A worm reducer hangs on the side of a lifting gearbox, by way of a mounting plate. Just below the gearbox a column flange, whose top edge is 61 mm below the bore's axis, stands 5 mm proud of the gearbox's end face, and the plate has to pass in front of it with at least 10 mm to spare. Design the piece between gearbox and plate.

Datum: the gearbox's end face and its bore's axis.
- The gearbox and the plate both have a 72 mm bore, and the two must line up.
- In the gearbox, a bearing's outer ring lies 3 mm below the face and may float by 0.2 mm.
- A shaft of up to 35 mm turns through the middle.
- Four M8 screws, ±26 mm by ±38 mm from the axis, pass from the plate into the gearbox. Count on 12 kN of clamping force each.

The reducer's torque is up to 282 Nm, when its brake closes. Quantity: 150 a year.

Reaction torque has to pass from plate to gearbox through this piece, and friction can carry it: 4 x 12 kN x 0.15 x 46 mm = 331 Nm, against 282 Nm. No keys or dowels are needed, only two flat, parallel faces. That makes it a plain ring, turned from 6061-T6 bar and drilled in a jig.

The ring is 23 mm long, so the plate clears the column flange by 18 mm. Its outside diameter of 110 mm gives the faces room around the screws and stays 6 mm above the flange's top edge.

A spigot of 71.96 mm, 2.8 mm high, stands on each end and lines the two bores up. The one in the gearbox stops 0.2 mm short of the bearing, which leaves the outer ring its float. The 62 mm bore keeps the spigot off the inner ring and leaves 13.5 mm around the shaft. The four screw holes are 9 mm.

The part in build123d (millimetres):

```python
"""Z spacer."""

from typing import NamedTuple
from build123d import *

lead_in = 0.5
z_bearing = (35, 72, 17)
z_flange_d = 110
z_cover_thick = 8
z_spacer_length = 23
z_spigot = 2.8
z_bolts = [(x, z) for x in (-26, 26) for z in (-38, 38)]
CUT = Mode.SUBTRACT
PITCH = {3: 0.5, 4: 0.7, 5: 0.8, 6: 1, 8: 1.25, 10: 1.5, 12: 1.75, 16: 2}
CLEARANCE = {4: 4.5, 5: 5.5, 6: 6.6, 8: 9, 10: 11, 12: 13.5, 16: 17.5}
WAY = {"+X": (1, 0, 0), "-X": (-1, 0, 0), "+Y": (0, 1, 0), "-Y": (0, -1, 0), "+Z": (0, 0, 1), "-Z": (0, 0, -1)}


class Holes(NamedTuple):
    """Like holes in one face: the way it looks, its coordinate, and the two other coordinates of each hole."""

    face: str
    level: float
    spots: list
    d: float
    depth: float
    through: bool = True
    tap: int = 0
    tap_depth: float = 0
    bore: float = 0
    bore_depth: float = 0
    sink: float = 0
    ream: bool = False
    flat: bool = False
    fine: float = 0

    @property
    def pitch(self):
        return self.fine or PITCH[self.tap]

    def points(self, below=0.0):
        level = self.level - below * (1 if self.face[0] == "+" else -1)
        return [point(self.face[1], level, *spot) for spot in self.spots]

    def seats(self, lift=0.0):
        """Where the heads of its screws bear."""
        return [Plane(p, z_dir=WAY[self.face]).location for p in self.points(self.bore_depth - lift)]

    def threads(self):
        return [{"male": False, "d": self.tap, "pitch": self.pitch, "from": a, "to": b} for a, b in zip(self.points(), self.points(self.tap_depth))]


def cleared(face, level, spots, m, depth):
    return Holes(face, level, spots, CLEARANCE[m], depth)


def point(axis, level, u, v):
    return {"X": (level, u, v), "Y": (u, level, v), "Z": (u, v, level)}[axis]


def outlined(plane, corners):
    """A sketch from corners (u, v) or (u, v, radius)."""
    turning = sum(a[0] * b[1] - b[0] * a[1] for a, b in zip(corners, [*corners[1:], corners[0]]))
    with BuildSketch(plane) as sketch:
        Polygon(*[c[:2] for c in corners][:: 1 if turning > 0 else -1], align=None)
        for corner in corners:
            if len(corner) > 2 and corner[2]:
                fillet(sketch.vertices().sort_by_distance((*corner[:2], 0))[0], corner[2])
    return sketch.sketch


def turned(profile, mode=Mode.ADD, y=0.0):
    """A body about z from corners (radius, z)."""
    revolve(outlined(Plane.XZ.offset(-y), profile), Axis((0, y, 0), (0, 0, 1)), mode=mode)


def drill(*tables):
    for h in tables:
        places = [Plane(p, z_dir=WAY[h.face]).location for p in h.points()]
        with Locations(*places):
            if h.sink:
                CounterSinkHole(h.d / 2, h.sink / 2, h.depth, 90)
            elif h.bore:
                CounterBoreHole(h.d / 2, h.bore / 2, h.bore_depth, h.depth)
            else:
                Cylinder(h.d / 2, h.depth, align=(Align.CENTER, Align.CENTER, Align.MAX), mode=CUT)
            if h.tap:
                Cylinder(h.tap / 2, h.tap_depth, align=(Align.CENTER, Align.CENTER, Align.MAX), mode=CUT)


spigot_r, z_clear_r = z_bearing[1] / 2 - 0.02, 31
z_cover_outside = [(spigot_r - lead_in, -z_spigot), (spigot_r, lead_in - z_spigot), (spigot_r, 0), (z_flange_d / 2, 0), (z_flange_d / 2, z_cover_thick - 1), (z_flange_d / 2 - 1, z_cover_thick)]
z_spacer_outside = [*z_cover_outside[:4], *((r, z_spacer_length - z) for r, z in z_cover_outside[3::-1])]
z_spacer_holes = [cleared("+Z", z_spacer_length, z_bolts, 8, z_spacer_length)]

with BuildPart() as part:
    turned([(z_clear_r, -z_spigot), *z_spacer_outside, (z_clear_r, z_spacer_length + z_spigot)])
    drill(*z_spacer_holes)

result = part.part
```
